- Closes the open slot along the front of a cabinet's aluminium beam, so that dust and foil scraps don't gather in it.
- Slot: mouth 8.2 mm wide between lips 4.5 mm thick; behind them it widens to 20 mm, and it is 12.2 mm deep in all.
- The beam runs 720 mm between two corner posts, which close its ends.
- Nothing may stand out past the beam's face, as doors open beside it.
- It must go in by hand, with no tools, and stay put when wiped.
- No load; dry hall.
- 200 a year.

A strip that grips the slot's own lips needs no fixings. That means a constant section with two springy legs, and PVC suits it: it bends, wipes clean and comes as extruded slot cover. I only cut it to 720 mm, the full distance between the posts.

The strip is 8.2 mm wide, fills the mouth and lies flush with the beam. Its web and legs are 0.8 mm thick, so the legs can be pinched together by finger pressure.

Behind the 4.5 mm lips each leg has a barb that stands out 0.4 mm. The barb tapers toward its tip, which leads the strip in as it is pushed. The legs reach 6.5 mm deep, well short of the slot's floor. Black hides scuffs.

The part in CadQuery (millimetres):

```python
"""Rail cover."""

import cadquery as cq

SLOT = 8.2
LIP = 4.5
POST = 80
CAB_W = 880
BAY_W = CAB_W - 2 * POST


def slot_cover(length):
    w = SLOT / 2
    half = [(w, 0), (w, LIP), (w + 0.4, LIP), (w - 0.2, LIP + 2), (w - 0.8, LIP + 2), (w - 0.8, 0.8)]  # a barb behind each lip
    return (
        cq.Workplane("XY")
        .polyline(half + [(-x, y) for x, y in half[::-1]])
        .close()
        .extrude(length / 2, both=True)
    )


def make_rail_cover():
    return slot_cover(BAY_W)


result = make_rail_cover()
```
